A small gearmotor drives a connecting rod through this part, in a dry chamber, at 50 turns a minute with up to 0.23 N m. The datum is the motor's axis and the plane on which the crank pin's shoulder seats: the pin, an M3 shoulder screw with 5 mm of thread, stands 10 mm off the axis; the motor's 3 mm shaft, flattened to 2.5 mm, comes from behind and ends 1.7 mm short of the plane; a 6802 bearing (24 mm outside, 5 mm wide) sits on a fixed nose from 5.7 to 10.7 mm behind it. The bearing must take the pin's 24 N side load off the shaft. A fixed wall stands 11.5 mm behind the plane and the connecting rod's fork passes 15 mm from the axis; the need is two a year.

The pin, the shaft and the bearing must run true to each other. A turned disc gives rim, bearing seat and shaft bore in one chucking. Aluminium 6061-T6 is light and takes M3 threads.

- The bearing lies inside the disc, so its seat and the pin share one short body. The seat is 23.99 mm for a press fit. A 22 mm recess, 0.4 mm deep, leaves a shoulder that touches only the outer ring.
- The outside is 28 mm, which leaves 2 mm round the bearing and 1 mm to the passing fork.
- The web is 5.3 mm thick, so the pin's 5 mm of thread ends inside it. It also holds an M3 set screw across it, with at least 0.8 mm of metal on each side.
- The set screw bears on the shaft's flat and carries the torque. The outer 6 mm of its hole is relieved, so only the inner part needs a thread.
- The total thickness of 10.7 mm ends flush with the bearing and 0.8 mm from the wall.

The part in CadQuery (millimetres):

```python
"""Crank. The crank pin's thread lies on +x, the set screw on +y."""

import cadquery as cq

THROW = 10
CRANK_D = 28
CRANK_WEB = 5.3
BEARING_D = 24
BEARING_W = 5
SEAT_D, SHOULDER_D, SHOULDER_H = BEARING_D - 0.01, 22, 0.4  # its outer ring is pressed in up to a shoulder
CRANK_T = CRANK_WEB + SHOULDER_H + BEARING_W
CRANK_CHAMFER, CRANK_LEAD_IN = 0.5, 0.3
SET_RELIEF = 6
SET_SCREW_Z = 2.8
SHAFT_D = 3

crank = (
    cq.Workplane("XY")
    .circle(CRANK_D / 2)
    .extrude(CRANK_T)
    .edges("%CIRCLE")
    .chamfer(CRANK_CHAMFER)
    # the bearing's seat and shoulder
    .faces(">Z")
    .workplane(origin=(0, 0, CRANK_T))
    .cboreHole(SHOULDER_D, SEAT_D, BEARING_W, CRANK_T - CRANK_WEB)
    .pushPoints([(0, 0), (THROW, 0)])
    .hole(SHAFT_D)
)

# lead-ins of the shaft's bore and the bearing's seat
crank = (
    crank.edges(
        cq.selectors.BoxSelector(
            (-SHAFT_D, -SHAFT_D, CRANK_WEB - 0.1), (SHAFT_D, SHAFT_D, CRANK_WEB + 0.1), boundingbox=True
        )
    )
    .chamfer(CRANK_LEAD_IN)
    .faces(">Z")
    .edges(cq.selectors.RadiusNthSelector(0))
    .chamfer(CRANK_LEAD_IN)
)

# the set screw
crank = crank.copyWorkplane(cq.Workplane("ZX", origin=(0, CRANK_D / 2, SET_SCREW_Z))).cboreHole(
    3, 3.4, SET_RELIEF, CRANK_D / 2
)

result = crank
```
